The user lifts this knob, turns it to set a regulator's pressure, and pushes it down to lock. Turning takes up to 1.7 N·m by bare hand.

It covers a fixed Ø40 tower; heights are above the shoulder at the tower's foot:
- 2.4 to 5.4 mm: a rounded bead, Ø41, to hold the knob up.
- 6.1 mm: the square underside of a Ø41.8 bead, which must stop the knob after about 3.5 mm of lift.
- 25 to 28.3 mm: 24 slots in the tower's rim, 2.4 mm wide, cut in to Ø36.6 and flared at the top, for locking.
- Up to 34.5 mm: a Ø28.8 hoop, Ø24 inside.
- 26.5 to 35 mm: the screw's hexagon, 12 mm across flats, to be driven in both positions.

It should go on with a push, without fasteners. Air vented inside must escape. 60,000 a year, workshop air, −5 to 60 °C.

It snaps on and carries its own springs, so I mould it in acetal, which stands repeated bending.

Slits free two fingers, about 11 mm wide and 18.5 mm long, and also let the vented air out. Their barbs stand at 20.15 mm radius. They ride 0.35 mm over the lower bead at each lift and spring 0.75 mm once to pass the upper one. With a 2 mm root and 16 mm of lever, that strains a flat strip by about 1%. The barbs have a sloped lead-in below and a square top, so the knob snaps on but does not pull off.

Eight pointed teeth find the slots on the way down and leave them by about 0.3 mm when lifted. The hexagonal socket holds 8 mm of the screw, and still 4.6 mm when raised.

For grip the knob is 48.6 mm across and 38 mm high, with eight ribs.

CAD program (CadQuery, mm):

```python
"""Knob, pushed down. The shoulder at the tower's foot is at Z = 58.5 (NECK_TOP)."""

from math import cos, radians, tan
import cadquery as cq

NECK_TOP = 58.5
TOWER_R = 20
TOWER_TOP = 85
SPLINE_Z = 83.5
KNOB_TOP = 96.5
KNOB_RING = 64
KNOB_RIBS = 8
FINGER_W, FINGER_R, SLIT_TOP = 12, 22, 77
BARB_Z = 61
BARB_ARC = 26
HEX_AF = 12


def lean(height, degrees=1):
    return abs(height) * tan(radians(degrees))


def level(z):
    return cq.Workplane("XY", origin=(0, 0, z))


def turned(points, arc=360):
    """Revolves (radius, height) points about the Z axis."""
    return cq.Workplane("XZ").polyline(points).close().revolve(arc, (0, 0, 0), (0, 1, 0))


def rod(radius, z0, z1, draft=0):
    """A round boss or bore that narrows from z0 to z1 by its draft."""
    return turned([(0, z0), (radius, z0), (radius - lean(z1 - z0, draft), z1), (0, z1)])


def around(body):
    """Copies of a body at every rib of the knob."""
    return (
        cq.Workplane("XY")
        .polarArray(0, rib_angle, 360, KNOB_RIBS)
        .eachpoint(lambda place: body.val().moved(place))
    )


def knob_slits():
    return (
        level(NECK_TOP)
        .rarray(FINGER_W, 2 * FINGER_R, 2, 2)
        .rect(1.2, 8)
        .extrude(SLIT_TOP - NECK_TOP, taper=0.55)
    )


bore, ceiling, rib_angle = TOWER_R + 1.15, KNOB_TOP - 2.3, 180 / KNOB_RIBS

knob = turned([(0, NECK_TOP), (23.5, NECK_TOP), (23.6, KNOB_RING), (24.3, KNOB_RING), (24.25, KNOB_RING + 0.7),
               (23.1, KNOB_RING + 3), (22.5, KNOB_TOP), (0, KNOB_TOP)]).edges(">Z").fillet(2.5)

rib = cq.Workplane("XY").placeSketch(*[
    cq.Sketch().rect(4, width).vertices().fillet(0.8).moved(cq.Location((radius - 2, 0, z)))
    for z, radius, width in ((KNOB_RING, 24.1, 4.4), (KNOB_TOP - 4, 23.7, 3.6), (KNOB_TOP - 1.5, 21.9, 3.4))
]).loft(ruled=True)
knob = knob.union(around(rib))

cavity = turned([(0, NECK_TOP), (bore, NECK_TOP), (bore - 0.4, ceiling), (0, ceiling)]).edges(">Z").fillet(1)
knob = knob.cut(cavity)

# pointed locking tooth
tooth = cq.Workplane("XY").placeSketch(*[
    cq.Sketch().rect(depth, width).moved(cq.Location((TOWER_R + 0.1, 0, z)))
    for z, depth, width in ((ceiling, 3.3, 2.1), (SPLINE_Z + 1, 3.05, 1.85), (SPLINE_Z + 0.15, 3, 0.2))
]).loft(ruled=True)
knob = knob.union(around(tooth))

knob = knob.union(rod(9.2, ceiling, TOWER_TOP + 0.4, draft=1))
hex_height = ceiling - TOWER_TOP
hex_flats = HEX_AF + 0.24 + 2 * lean(hex_height, 0.55)
hex_socket = (
    level(TOWER_TOP)
    .polygon(6, hex_flats / cos(radians(30)))
    .extrude(hex_height, taper=0.55)
)
knob = knob.cut(hex_socket)

barb = turned([(bore + 0.5, NECK_TOP), (bore, NECK_TOP + 0.5), (TOWER_R + 0.15, BARB_Z - 0.5), (TOWER_R + 0.15, BARB_Z),
               (bore + 0.5, BARB_Z)], arc=BARB_ARC)
for angle in (90 - BARB_ARC / 2, 270 - BARB_ARC / 2):
    knob = knob.union(barb.rotate((0, 0, 0), (0, 0, 1), angle))

knob = knob.cut(knob_slits())
# the fingers clear the shoulder at the tower's foot
knob = knob.cut(level(NECK_TOP).rect(FINGER_W, 3 * FINGER_R).extrude(0.4))

result = knob
```
